- At the end of an air cylinder's stroke this piece enters a seal in the piston and shuts the main exhaust, so that trapped air slows the load. At other times all the chamber's air flows through it.
- Held in an aluminium cover: a 10 mm hole, 10 mm deep, on the bore's axis, with a 6 mm air hole behind. Datum: the cover's inner face.
- Piston at the end of its stroke: its face stands 2 mm from the datum and its recess, 11 mm wide, is 29 mm deep. The seal's lip, for a 10 mm spigot, then stands about 6 mm from the datum.
- The cushion must work over at least 17 mm.
- Bore 32 mm, piston speed up to 1,000 mm/s, air up to 0.8 MPa.
- 2,400 a year.

The seal sets the outside at 10 mm and the cover's air hole sets the bore at 6 mm, which leaves a 2 mm wall. At 1,000 mm/s the air moves through it at 804 / 28.3 × 1 = 28 m/s.

It stands 29 mm out of the cover, 2 mm short of the bottom of the piston's recess. The last 4 mm taper to 8 mm, so the tip finds the seal without cutting it. Full diameter therefore ends at 25 mm, and with the lip at 6 mm the cushion works over about 19 mm.

It is turned from 6061-T6 bar in one chucking. The seat is 0.04 mm over size for a press fit and has a lead-in chamfer; cover and spigot are both aluminium, so the fit does not change with temperature. Anodising, 8 µm, gives the rubber lip a hard surface.

The model, in build123d:

```python
"""Cushion spigot."""

import math
from build123d import *

SPIGOT_D, SPIGOT_BORE, SPIGOT_SEAT, SPIGOT_OUT, SPIGOT_TAPER, SPIGOT_TIP = 10, 6, 10, 29, 4, 8
SPIGOT_PRESS = 0.04
CUT = Mode.SUBTRACT


def rounded(points):
    """A face through corners (a, b) or (a, b, radius)."""
    face = Face(Wire.make_polygon([p[:2] for p in points]))
    face = face if face.normal_at().Z > 0 else Face(Wire.make_polygon([p[:2] for p in points[::-1]]))
    for a, b, *radius in points:
        if radius:
            face = face.fillet_2d(radius[0], [face.vertices().sort_by_distance((a, b, 0))[0]])
    return face


def bore(at, along, *steps, point=180, mouth=0):
    """Stepped holes into the part that is being built, at one point or a list of them: (diameter, depth) for each step, the drill's point, and a chamfer at the mouth."""
    starts = [0, *(depth for _, depth in steps)]
    outline = [(0, 0), *((d / 2, z) for (d, depth), start in zip(steps, starts) for z in (start, depth)), (0, starts[-1] + steps[-1][0] / 2 / math.tan(math.radians(point / 2)))]
    if mouth:
        outline[1:2] = [(steps[0][0] / 2 + mouth, 0), (steps[0][0] / 2, mouth)]
    tool = Solid.revolve(Plane.XZ * rounded(outline), 360, Axis.Z)
    with Locations(*[Plane(point, z_dir=along) for point in (at if isinstance(at, list) else [at])]):
        add(tool, mode=CUT)


def turned(points, axis=Axis.Z):
    """A solid of revolution from (radius, place along the axis) corners."""
    plane = Plane.XZ if axis == Axis.Z else Plane.XY
    with BuildPart() as part:
        revolve(plane * rounded(points), axis)
    return part.part


r, seat = SPIGOT_D / 2, (SPIGOT_D + SPIGOT_PRESS) / 2
with BuildPart() as spigot:
    add(turned([(0, -SPIGOT_SEAT), (seat - 0.5, -SPIGOT_SEAT), (seat, 1 - SPIGOT_SEAT), (seat, 0), (r, 0.5), (r, SPIGOT_OUT - SPIGOT_TAPER), (SPIGOT_TIP / 2, SPIGOT_OUT), (0, SPIGOT_OUT)]))
    bore((0, 0, SPIGOT_OUT), (0, 0, -1), (SPIGOT_BORE, SPIGOT_OUT + SPIGOT_SEAT))

result = spigot.part
```
